This is the fixed half of a honey drum's outlet: a short spout through the wall, with a face that a swinging flap closes.

The wall is 0.6 mm sheet of 175 mm outside radius, with a 44.5 mm hole. A 2.5 mm soft gasket, 45 mm bore and 56 mm outside, goes between wall and spout and is to be squeezed to 2 mm. Inside, a hand nut, M44 x 1.5 and 11 mm long, pulls on a washer up to 4.3 mm thick.

The flap is 5 mm thick. It pivots on an M5 screw 34 mm to one side of the bore's axis and is clamped by an M5 screw and wing nut 34 mm to the other. The gate sits rolled by 6° about the bore's axis, with the clamp screw higher than the pivot. The seal between them is an O-ring, 41 x 2.5 mm. The passage must be 38 mm.

It holds 150 mm of honey, is washed at 60 °C, and gets knocked by buckets. 3,000 a year.

Honey, knocks and a thread cut in the part suit nylon. I mould it in PA6 with two side slides that form the waist, then turn and thread the barrel.

The flange is 56 mm across. Its back is curved to 177 mm radius, the wall's plus the squeezed gasket, so that the squeeze is the same all round and the body can't turn. The curve is turned against the ears by the gate's 6°, so that it stands upright on the drum. Were it cut square to the ears and the gate held at 6°, the gasket would be squeezed by 0.27 mm in some places and 0.73 mm in others; left free, the gate would settle with its ears level. The barrel reaches 21 mm back from it, enough for washer and nut.

The bore starts at 38 mm and opens outward by 0.5° of draft. Outside it the waist is 45.5 mm across, a wall of about 3.4 mm. At the front, a 53 mm mouth carries two ears for the screws. At 34 mm out, the clamp screw's head and the pivot screw's nut pass beside the flange, so they can be fitted from behind. The clamp screw's ear has a boss that gives its thread 10 mm.

The O-ring lies in a face groove 1.9 mm deep, which squeezes it by 24%. It is stretched onto a 42 mm seat, so it stays in when the flap is open.

CAD program (CadQuery, mm):

```python
"""Gate body. moulded: before the barrel is turned and the clamp screw's ear is tapped."""

import cadquery as cq
from math import radians, sqrt, tan

DRUM_R = 175
GATE_ROLL, GATE_BORE, GATE_DRAFT = 6, 38, 0.5
THREAD_D = 44
BARREL_L = 21
NECK_D = 44.4
NECK_L = 2.4
FLANGE_D, FLANGE_T, WAIST_D, WAIST_CONE, WAIST_BLEND, MOUTH_D, MOUTH_Z, FACE_Z = 56, 2.5, 45.5, 1, 2, 53, 27, 32.5
EAR_AT = 34
EAR_R = 9
EAR_BLEND = 7
SCREW_D = 5
SCREW_HOLE = 5.3
CLAMP_Z = FACE_Z - 2 * SCREW_D
RING_SEAT = 42
RING_GROOVE_W = 3.3
RING_GROOVE_DEPTH = 1.9
GASKET_T = 2.5
GASKET_SQUEEZE = 0.5
FLANGE_AT = DRUM_R + GASKET_T - GASKET_SQUEEZE


def turned(points):
    """Revolves the outline (r, z) about z."""
    return cq.Workplane("XZ").polyline(points).close().revolve(360, (0, 0, 0), (0, 1, 0))


def wall(r, at):
    """An upright cylinder about the drum's axis, for a piece whose origin is at that distance from it."""
    return cq.Workplane("XZ", origin=(0, 0, -at)).circle(r).extrude(FLANGE_D, both=True)


def gate_outline():
    mouth = MOUTH_D / 2
    blend_y = EAR_R + EAR_BLEND
    blend_x = sqrt((mouth + EAR_BLEND) ** 2 - blend_y**2)
    x = blend_x * mouth / (mouth + EAR_BLEND)
    y = blend_y * mouth / (mouth + EAR_BLEND)
    return (
        cq.Workplane("XY", origin=(0, 0, MOUTH_Z))
        .moveTo(blend_x, -EAR_R)
        .lineTo(EAR_AT, -EAR_R)
        .threePointArc((EAR_AT + EAR_R, 0), (EAR_AT, EAR_R))
        .lineTo(blend_x, EAR_R)
        .tangentArcPoint((x, y), relative=False)
        .threePointArc((0, mouth), (-x, y))
        .tangentArcPoint((-blend_x, EAR_R), relative=False)
        .lineTo(-EAR_AT, EAR_R)
        .threePointArc((-EAR_AT - EAR_R, 0), (-EAR_AT, -EAR_R))
        .lineTo(-blend_x, -EAR_R)
        .tangentArcPoint((-x, -y), relative=False)
        .threePointArc((0, -mouth), (x, -y))
        .tangentArcPoint((blend_x, -EAR_R), relative=False)
        .close()
    )


moulded = False

bore, neck, back = GATE_BORE / 2, NECK_D / 2, -NECK_L
body = turned([(0, back), (FLANGE_D / 2 - 0.15, back), (FLANGE_D / 2, FLANGE_T),
               (WAIST_D / 2, FLANGE_T + WAIST_CONE), (WAIST_D / 2, MOUTH_Z - WAIST_CONE), (MOUTH_D / 2 - 0.5, MOUTH_Z), (0, MOUTH_Z)])
body = body.edges("%CIRCLE").edges(cq.selectors.RadiusNthSelector(0)).fillet(WAIST_BLEND)
body = body.cut(wall(FLANGE_AT, FLANGE_AT).rotate((0, 0, 0), (0, 0, 1), -GATE_ROLL))
body = body.union(turned([(0, -BARREL_L), (THREAD_D / 2 - 1, -BARREL_L), (THREAD_D / 2, 1 - BARREL_L), *[(THREAD_D / 2, back)] * (not moulded), (neck, back), (neck + 0.04, 1), (0, 1)]))
body = body.union(gate_outline().extrude(FACE_Z - MOUTH_Z, taper=1))
body = body.cut(turned([(0, -BARREL_L), (bore, -BARREL_L), (bore + (BARREL_L + FACE_Z) * tan(radians(GATE_DRAFT)), FACE_Z), (0, FACE_Z)]))
body = (
    body.copyWorkplane(cq.Workplane("XY", origin=(0, 0, FACE_Z)))
    .circle(RING_SEAT / 2 + RING_GROOVE_W)
    .circle(RING_SEAT / 2)
    .cutBlind(-RING_GROOVE_DEPTH)
)
body = body.union(cq.Workplane("XY", origin=(EAR_AT, 0, CLAMP_Z)).circle(SCREW_D).extrude(MOUTH_Z - CLAMP_Z))
body = body.pushPoints([(-EAR_AT, 0)]).hole(SCREW_HOLE)
body = body.pushPoints([(EAR_AT, 0)]).hole(SCREW_D - 1.2 * moulded)  # M5

result = body
```
